Two links join the sliding spider of a small helicopter's tail rotor to the pitch arms of its two blades; each turns on two steel shoulder screws, 3 mm in diameter with a 2.2 mm long shoulder, whose axes are parallel and 22 mm apart. The link carries up to about 30 N along its length, changing with the blades' pitch, which the flight controller corrects throughout the flight, while the whole rotor spins at 6,300 rpm in the open air, and at full pitch the rotor hub comes close to the link's middle. The yearly number is 120.

With 30 N on a 3 mm pin, strength is no problem; wear and slack in the pitch are. Phosphor bronze runs directly on the steel shoulders, so the link needs no bushes and doesn't rust.

It is laser-cut from 2 mm sheet, which leaves 0.2 mm of end play under the screw heads. Both eyes are reamed to 3 mm in a jig, because their 22 mm spacing must be the same on both links if the blades are to hold equal pitch.

The eyes are 6 mm across, so 1.5 mm of metal surrounds each pin, and the stress there is 30/(2 × 1.5 × 2) = 5 MPa. Between them the link narrows to 3.6 mm, which lets it pass the hub at full pitch and also keeps it light at 6,300 rpm.

The model, in build123d:

```python
"""Tail link."""

import math
from build123d import *

SPIDER_Z = 22
TAIL_LINK_T = 2


def rounded(points, radii):
    """A polygon's face with each corner rounded by its radius."""
    points = [Vector(p) for p in points]
    radii = radii if isinstance(radii, (list, tuple)) else [radii] * len(points)
    corners = []
    for a, b, c, r in zip(points[-1:] + points[:-1], points, points[1:] + points[:1], radii):
        u, v = (a - b).normalized(), (c - b).normalized()
        half = math.radians(u.get_angle(v)) / 2
        corners.append((b + u * (r / math.tan(half)), b + (u + v).normalized() * (r / math.sin(half) - r), b + v * (r / math.tan(half))) if r else (b, None, b))
    edges = []
    for (start, middle, end), following in zip(corners, corners[1:] + corners[:1]):
        edges += ([Edge.make_three_point_arc(start, middle, end)] if middle is not None else []) + [Edge.make_line(end, following[0])]
    return Face(Wire(edges))


def oblong(x0, x1, y0, y1, r):
    return rounded([(x0, y0), (x1, y0), (x1, y1), (x0, y1)], r)


def disc(x, y, d):
    return Face(Wire.make_circle(d / 2, Plane((x, y, 0))))


with BuildPart() as link:
    with BuildSketch():
        add([oblong(0, SPIDER_Z, -1.8, 1.8, 0), disc(0, 0, 6), disc(SPIDER_Z, 0, 6)])  # waisted, to pass the hub at full pitch
        add([disc(0, 0, 3), disc(SPIDER_Z, 0, 3)], mode=Mode.SUBTRACT)
    extrude(amount=TAIL_LINK_T)

result = link.part
```
